This part closes the front of a rack drawer that holds a keyboard, carries the pull handle, and leads the hands down to the keys. Heights are from the frame's lower edge; depths run back from the drawer's front plane.

- Tray, of 1.2 mm steel: floor underside at 1.5 mm, 406.6 mm wide outside and 404.2 mm inside. Its side walls rise to height 42 mm. Two upright tabs, 14 mm long, face forward at its front corners at depth 1.2 mm, up to height 23.3 mm.
- Frame sides: 433 mm apart.
- Keyboard: front face at depth 61 mm, top edge at height 28 mm. It is laid in from above and must be guided to its place.
- Handle: two M3 screws from behind, 94 mm apart, at height 21.8 mm. A straight driver must reach them with the tray in place.
- Pull on the handle: 50 N.
- Total height under 44.45 mm.
- Dry indoor use; 3,000 a year.

One 1.2 mm DC01 blank, laser-cut and bent, makes face, flanges and ramp, so nothing has to be joined along the visible front. The face is 431 mm wide and clears the frame by 1 mm a side. Its 13 mm lower flange laps under the tray floor and its back lies on the tray's corner tabs; both places are spot welded before powder coating.

From the top flange a ramp falls about 19 degrees to height 29.5 mm, just above the keyboard's edge. Behind the front flanges it narrows to 403 mm to lie between the tray's walls. Its lip turns down only 5 mm, which leaves the handle screws open to a straight driver. Two 30 mm wide tabs, 120 mm either side of the middle, run on to 13.5 mm. They lean back 30 degrees, so the keyboard slides down them and stops about 1 mm from their tips.

The model, in CadQuery:

```python
"""Front panel."""

import cadquery as cq

RACK_W = 482.6
HEIGHT = 43.6
MID = HEIGHT / 2
BODY_W = 438
DEPTH = 350
SIDE_T = 2.5
SIDE_X = BODY_W / 2 - SIDE_T
M3_CLEAR = 3.4
SLIDE_W = 13.2  # side space: the slides take 12.7 to 13.5, after paint and the scatter of the bends
SHEET = 1.2
TRAY_Z = 1.5
TRAY_X, FLOOR = SIDE_X - SLIDE_W, TRAY_Z + SHEET
FRONT_W, FLANGE, RAMP_END = 431, 13, (52.5, 29.5)
LIP, LIP_LEAN, LOCATOR, LOCATOR_X = 5, 30, (30, 13.5), 120  # two long tabs of the ramp's lip lead the keyboard to its place
HANDLE_PITCH = 94


def folded(plane, points, t):
    """Section of bent sheet about its middle line; inside radii are one thickness."""
    points = [cq.Vector(*p) for p in points]
    normals = [cq.Vector(a.y - b.y, b.x - a.x).normalized() for a, b in zip(points, points[1:])]
    bends = [  # centre of each bend and the normals at its two ends; all bends turn clockwise
        (p - (m + n) * (1.5 * t / (1 + m.dot(n))), m, n)
        for p, m, n in zip(points[1:-1], normals, normals[1:])
    ]

    def line_to(section, p):
        return section.lineTo(p.x, p.y)

    start = points[0] + normals[0] * (t / 2)
    section = cq.Workplane(plane).moveTo(start.x, start.y)
    for c, m, n in bends:
        section = line_to(section, c + m * (2 * t))
        section = section.threePointArc(c + (m + n).normalized() * (2 * t), c + n * (2 * t))
    section = line_to(section, points[-1] + normals[-1] * (t / 2))
    section = line_to(section, points[-1] - normals[-1] * (t / 2))
    for c, m, n in reversed(bends):
        section = line_to(section, c + n * t)
        section = section.threePointArc(c + (m + n).normalized() * t, c + m * t)
    section = line_to(section, points[0] - normals[0] * (t / 2))
    return section.close()


half = SHEET / 2
top, bottom = HEIGHT - half, TRAY_Z - half
lip = cq.Location((0, *RAMP_END), (LIP_LEAN - 90, 0, 0))
tip = (lip * cq.Location((0, LOCATOR[1], 0))).toTuple()[0]
line = [(FLANGE, bottom), (half, bottom), (half, top), (FLANGE, top), RAMP_END, (tip[1], tip[2])]
panel = folded("YZ", line, SHEET).extrude(FRONT_W / 2, both=True)

for s in (-1, 1):  # the ramp lies between the tray's walls
    panel = panel.cut(
        cq.Workplane("XY")
        .box(RACK_W, DEPTH, HEIGHT, centered=(True, False, False))
        .translate((s * (TRAY_X - 1.5 * SHEET + RACK_W / 2), FLANGE - SHEET, FLOOR))
    )

panel = (
    panel.edges("|Z")
    .filter(lambda e: abs(e.Center().x) > FRONT_W / 2 - 1 and e.Center().y > FLANGE / 2)
    .fillet(2)
)

lip_plane = cq.Plane(lip * cq.Location((0, LIP + LOCATOR[1] / 2, 0)))
locators = (
    cq.Workplane(lip_plane)
    .rarray(2 * LOCATOR_X, 1, 2, 1)
    .rect(*LOCATOR)
    .extrude(SHEET, both=True)
)
panel = panel.cut(
    cq.Workplane(lip_plane).rect(FRONT_W, LOCATOR[1]).extrude(SHEET, both=True).cut(locators)
)

panel = panel.cut(
    cq.Workplane("XZ")
    .pushPoints([(s * HANDLE_PITCH / 2, MID) for s in (-1, 1)])
    .circle(M3_CLEAR / 2)
    .extrude(-SHEET)
)

result = panel
```
